Both jaws of a gripper slide on one rod, 300 a year, that spans the housing between two side plates. The plates' inner faces stand 132 mm apart; each plate is 11.5 mm thick and bored through at 16 H7, with a 0.5 mm chamfer. Each jaw runs on two dry bushes of 20 mm bore, 10 mm long and 32.6 mm apart, and travels 20 mm; when gripping, the jaws bend the rod in opposite senses with about 86 N m each, and a load can pull each jaw forward with 530 N.

Opposed moments don't cancel in the rod: the stretch between the jaws carries the full 86 N m. The forward pulls bow the rod the same way and add at most 530 N x 66 mm = 35 N m, as if both acted at midspan. At 20 mm diameter the sum of 121 N m gives 121,000/785 = 154 MPa. Even if a 16 mm end took it all, it would see 121,000/402 = 301 MPa, which hardened steel bears.

I cut the rod from hardened shafting, turn both ends down, and grind shank and ends in one holding so that they share an axis. The shank is then hard chromed for the dry bushes.

The ends are 16.04 mm, a press fit, and 11 mm long, so they stay inside the plates. The shoulders are 131.6 mm apart, 0.4 mm less than the plates. Only one of them seats, and both plates can close on the housing. Tapers at 20 degrees lead the ends into the plates and the shank into the bushes. The 0.4 mm radius at each shoulder fits inside the plate's chamfer.

The model, in FreeCAD:

```python
"""Guide rod. Along z from its seated shoulder. Hardened and ground, and hard chromed between the shoulders."""

import math
import FreeCAD as App
import Part
from FreeCAD import Vector

LEAD_IN = 1
SEAL_LEAD_ANGLE = 20
CHROME_FIT = 0.05  # off a rod that is f7 once it carries 10 um of hard chrome
BODY_W = 132
GUIDE_D = 20
GUIDE_L = BODY_W - 0.4  # between its shoulders; the left one seats on its plate
GUIDE_END_D, GUIDE_END_L, GUIDE_PRESS, GUIDE_CORNER_R = 16, 11, 0.04, 0.4  # each end is pressed into a side plate
SEAL_SLOPE = math.tan(math.radians(SEAL_LEAD_ANGLE))


def half_section(points):
    """The half section of a turned piece, from (diameter, z) points; a third number rounds that square corner."""
    corners = [Vector(d / 2, 0, z) for d, z, *_ in points]
    edges = []
    last = corners[0]
    for i in range(1, len(corners)):
        corner = corners[i]
        if len(points[i]) == 3:
            radius = points[i][2]
            back = (corners[i - 1] - corner).normalize() * radius
            ahead = (corners[i + 1] - corner).normalize() * radius
            middle = corner + (back + ahead) * (1 - math.sqrt(0.5))
            edges.append(Part.LineSegment(last, corner + back).toShape())
            edges.append(Part.Arc(corner + back, middle, corner + ahead).toShape())
            last = corner + ahead
        else:
            edges.append(Part.LineSegment(last, corner).toShape())
            last = corner
    edges.append(Part.LineSegment(last, corners[0]).toShape())
    return Part.Face(Part.Wire(edges))


shank, end = GUIDE_D - CHROME_FIT, GUIDE_END_D + GUIDE_PRESS
taper = 2 * LEAD_IN * SEAL_SLOPE
near = [(0, -GUIDE_END_L), (end - taper, -GUIDE_END_L), (end, LEAD_IN - GUIDE_END_L), (end, 0, GUIDE_CORNER_R), (shank - taper, 0), (shank, LEAD_IN)]
far = [(d, GUIDE_L - z, *radius) for d, z, *radius in reversed(near)]
rod = half_section(near + far).revolve(Vector(0, 0, 0), Vector(0, 0, 1), 360)

result = rod
Part.show(result)
```
